Two small paddles stir silicone oil inside a sealed silver block at 6,000 rpm. We need the part that carries each paddle's undriven end and closes the hole through which paddle and oil go in.

Measure from the inner face of the block's wall. The wall is 4 mm thick, with a 5.0 mm bore that opens to 5.8 mm at the outer face, at 90 degrees included. The paddle's PEEK journal is 1.95 mm across and reaches 2.35 mm into the wall. Its 4.4 mm collar ends 0.25 mm short of the inner face.

A fixed tab stands 0.1 mm outside the wall, behind the part, so nothing may stick out there. The tab can take the push of the oil, which runs at up to 100 °C and an estimated 1.3 bar above the room.

We need 2,000 a year.

This part is bearing and plug in one. The bore is blind, so no shaft leaves the oil and the only seal stands still.

I turn it from 316 stainless steel, which gives the PEEK journal a hard, smooth bore. One chucking keeps bore and outside in line. The bore is 2.0 mm across and 2.6 mm deep, which leaves the journal 0.05 mm on diameter and 0.25 mm at its tip.

A groove 1.3 mm wide, with a 3.4 mm floor, takes a 3.3 x 1 O-ring. The space is (5.0 - 3.4) / 2 = 0.8 mm, so the cord is squeezed by a fifth. Between groove and bore 0.7 mm of metal remains.

The body is 4.96 mm across, with a 0.3 mm lead-in. Its conical head, 5.76 mm, seats in the countersink and ends flush. The oil pushes outward with 0.13 MPa x 19.6 mm² = 2.6 N. The tab holds that, so the plug needs no thread.

CAD program (FreeCAD, mm):

```python
"""End bearing. Plugs the filling hole; its O-ring stands still, squeezed by a fifth."""

import FreeCAD as App
import Part
from FreeCAD import Vector

BLOCK_L = 45.5
ROOM_L = 37.5
SHAFT_D = 2
BEARING_D = 5
BEARING_L, JOURNAL_L, GLAND_D, GLAND_FROM, GLAND_L, PLUG_HEAD = (BLOCK_L - ROOM_L) / 2, 2.6, 3.4, 1.2, 1.3, 5.8


def turned(*profile):
    """Revolves a profile of (radius, z) about z."""
    points = [Vector(r, 0, z) for r, z in profile]
    section = Part.Face(Part.makePolygon(points + points[:1]))
    return section.revolve(Vector(0, 0, 0), Vector(0, 0, 1), 360)


def rod(d, start, end):
    return Part.makeCylinder(d / 2, end - start, Vector(0, 0, start))


PLUG_OUTSIDE = [(BEARING_D / 2 - 0.2, 0), (BEARING_D / 2 - 0.02, 0.3), (BEARING_D / 2 - 0.02, BEARING_L - 0.4), (PLUG_HEAD / 2 - 0.02, BEARING_L)]


def ring(bore, d, length):
    return rod(d, 0, length).cut(rod(bore, 0, length))


plug = turned(*PLUG_OUTSIDE, (0, BEARING_L), (0, 0))
plug = plug.cut(ring(GLAND_D, BEARING_D, GLAND_L).translated(Vector(0, 0, GLAND_FROM)))
plug = plug.cut(rod(SHAFT_D, 0, JOURNAL_L))

result = plug
Part.show(result)
```
